Please design the hinge pin on which a two-blade rotor head rocks. It crosses a hub 30 mm wide between flat faces. Two lined bushes, 8 mm bore and 6 mm long, sit flush with those faces. Between them the pin passes through an 8 mm hole in the blade spindle, which is 17.6 mm thick there; the pin is bonded into it and rocks with it.

It carries 640 N of rotor lift and also the full drive torque of 51 N m about the mast, which is square to the pin. The head rocks up to 7.3 degrees each way, once a turn, at 1,250 rpm. The pin must not creep out sideways, and it must come apart for new bushes. 40 a year.

Torque loads this pin far more than lift. The bushes' centres are 24 mm apart, so 51 N m puts 51 / 0.024 = 2.1 kN on each, against 320 N from lift. From a bush's centre to the spindle's face is 3.2 mm, and the pin bends there at about 140 MPa. Pressure on the lining is 2,150 / (8 × 6) = 45 MPa.

The pin is 42CrMo4 bar, ground centreless to 7.97 mm. That gives the linings a smooth track and leaves a thin gap for the bond in the spindle.

It is 30.2 mm long, 0.1 mm proud of the hub on each side. An M4 thread in each end takes a screw and a wide washer. The washer tightens on the pin and not on the hub, so the head stays free to rock but cannot wander. The threads are 6 mm deep, and the ends are chamfered to enter the bushes.

The part in FreeCAD (millimetres):

```python
"""Teeter pin."""

import FreeCAD as App
import Part
from FreeCAD import Vector

HUB_BLOCK = 15
TEETER_PIN = 8
PITCH = {3: 0.5, 4: 0.7, 5: 0.8, 6: 1, 8: 1.25}
Z = Vector(0, 0, 1)


def bore(piece, mouth, out, d, depth):
    """A plain hole in the piece being built."""
    return piece.cut(Part.makeCylinder(d / 2, depth, mouth, out * -1))


def tapped(piece, mouth, out, d, depth):
    """A blind thread, with its core hole running on below it."""
    piece = bore(piece, mouth, out, d, depth)
    return bore(piece, mouth, out, d - PITCH[d], depth + 2.5 * PITCH[d])


TEETER_END = HUB_BLOCK + 0.1

r = TEETER_PIN / 2 - 0.015
pin = Part.makeCylinder(r, 2 * TEETER_END, Vector(0, 0, -TEETER_END))
pin = pin.makeChamfer(0.3, [e for e in pin.Edges if isinstance(e.Curve, Part.Circle)])
for s in (1, -1):
    pin = tapped(pin, Vector(0, 0, s * TEETER_END), Z * s, 4, 6)

result = pin
Part.show(result)
```
